A robot's cables rise through a standing tube into a frame that turns round it by 180° each way. This part turns with the frame, closes the opening above the tube against dust and splashes, and carries the split cable gland that grips the bundle. Heights count from the frame's deck. The deck has a 150 mm bore, with four M6 threads, 12 deep, on a 166 mm circle. A shaft seal in the bore begins 11 mm down. The standing tube is 120 mm across and ends 2 mm above the deck; a cable sleeve inside it, 104 mm across, ends 4 mm above. The gland has an M63 × 1.5 thread 8 mm long. A motor flange comes within 94 mm of the axis. We need 600 a year.

The lid must seal on the deck and never touch the tube that stands still inside it. I turn it from 6061-T6 bar, since every face but the screw holes is round.

A spigot of 149.85 mm centres it in the bore and reaches 9 mm down, 2 mm short of the shaft seal. Its groove takes a 3 mm O-ring at 2.4 mm depth, so the cord is squeezed by about a fifth.

Underneath, the lid is hollowed to 132 mm, which leaves 6 mm round the tube. The ceiling lies 7 mm above the deck, 3 mm clear of the cable sleeve. Above it, 9 mm of metal holds the whole 8 mm gland thread.

The flange is 180 mm across, enough to surround the four screw holes and still 4 mm from the motor.

CAD program (build123d, mm):

```python
"""Cable lid."""

from collections import namedtuple
from build123d import *

Drilled = namedtuple("Drilled", "at d depth pitch counterbore countersink reamed", defaults=(0, None, 0, False))
Thread = namedtuple("Thread", "male d pitch start end")
Turned = namedtuple("Turned", "profile grooves threads holes", defaults=((), (), ()))  # profile: (d, z, chamfer); groove: (d, d, z, z)
CLEARANCE = {3: 3.4, 4: 4.5, 5: 5.5, 6: 6.6, 8: 9, 10: 11, 12: 13.5, 16: 17.5}
HEAD = {3: 5.5, 4: 7, 5: 8.5, 6: 10, 8: 13, 10: 16, 12: 18, 16: 24}  # ISO 4762
CORD_DEPTH = 2.4
CORD_WIDTH = 4


def chamfered(profile):
    """The points (r, z) of a turned profile, with its chamfers."""
    plain, found = [complex(p[0] / 2, p[1]) for p in profile], []
    for k, (point, here) in enumerate(zip(profile, plain)):
        neighbours = (plain[k - 1], plain[(k + 1) % len(plain)])
        found += [here + (n - here) / abs(n - here) * point[2] for n in neighbours] if len(point) > 2 else [here]
    return [(p.real, p.imag) for p in found]


def half_section(profile):
    return Face(Wire.make_polygon([(r, 0, z) for r, z in chamfered(profile)]))


def spun(profile):
    return Solid.revolve(half_section(profile), 360, Axis.Z)


def ring(inside, outside, low, high):
    return spun([(inside, low), (outside, low), (outside, high), (inside, high)])


def cord_groove(d, z):
    """An O-ring's groove round a spigot."""
    return d - 2 * CORD_DEPTH, d, z - CORD_WIDTH / 2, z + CORD_WIDTH / 2


def around(at, circle, angles, start=0.0):
    """Places on a bolt circle; a number stands for so many, evenly spaced."""
    angles = [start + 360 * k / angles for k in range(angles)] if isinstance(angles, int) else angles
    return [at * Rot(0, 0, a) * Pos(circle / 2, 0, 0) for a in angles]


def clear(places, d, depth, sunk=0, countersunk=False):
    return [Drilled(at, CLEARANCE[d], depth, 0, (HEAD[d] + 2, sunk) if sunk else None, 2.24 * d * countersunk) for at in places]


def drill(holes):
    """Cuts drilled, counterbored, countersunk and tapped holes. A tap drill goes three pitches past the thread."""
    tools = []
    for hole in holes:
        core, floor = hole.d - hole.pitch, -hole.depth - 3 * hole.pitch
        mouth = [(hole.d, 0)]
        if hole.counterbore:
            mouth = [(hole.counterbore[0], 0), (hole.counterbore[0], -hole.counterbore[1]), (hole.d, -hole.counterbore[1])]
        if hole.countersink:
            mouth = [(hole.countersink, 0), (hole.d, (hole.d - hole.countersink) / 2)]
        step = [(hole.d, -hole.depth), (core, -hole.depth)] if hole.pitch else []
        tools.append(hole.at * spun([(0, 0), *mouth, *step, (core, floor), (0, floor - 0.3 * core)]))
    if tools:
        add(tools, mode=Mode.SUBTRACT)


WAIST_TUBE, WAIST_SEAL = 120, 150
LID = 180
LID_HEIGHT = 16
LID_CEILING = 7
LID_SPIGOT = 9
GLAND_THREAD = (63, 1.5)
LID_SCREWS = around(Pos(0, 0, 0), 166, 4)
LID_CORD = -LID_SPIGOT / 2
CABLE_LID = Turned([(GLAND_THREAD[0], LID_CEILING, 0.5), (WAIST_TUBE + 12, LID_CEILING), (WAIST_TUBE + 12, -LID_SPIGOT, 0.5), (WAIST_SEAL - 0.15, -LID_SPIGOT, 1), (WAIST_SEAL - 0.15, 0),
                    (LID, 0, 0.5), (LID, LID_HEIGHT, 1), (GLAND_THREAD[0], LID_HEIGHT, 0.5)],
                   [cord_groove(WAIST_SEAL, LID_CORD)], [Thread(False, *GLAND_THREAD, LID_HEIGHT, LID_CEILING)], clear([at * Pos(0, 0, LID_HEIGHT) for at in LID_SCREWS], 6, LID_HEIGHT))
piece = CABLE_LID

with BuildPart() as part:
    revolve(half_section(piece.profile), Axis.Z)
    for groove in piece.grooves:
        add(ring(*groove), mode=Mode.SUBTRACT)
    if piece.holes:
        drill(piece.holes)

result = part.part
```
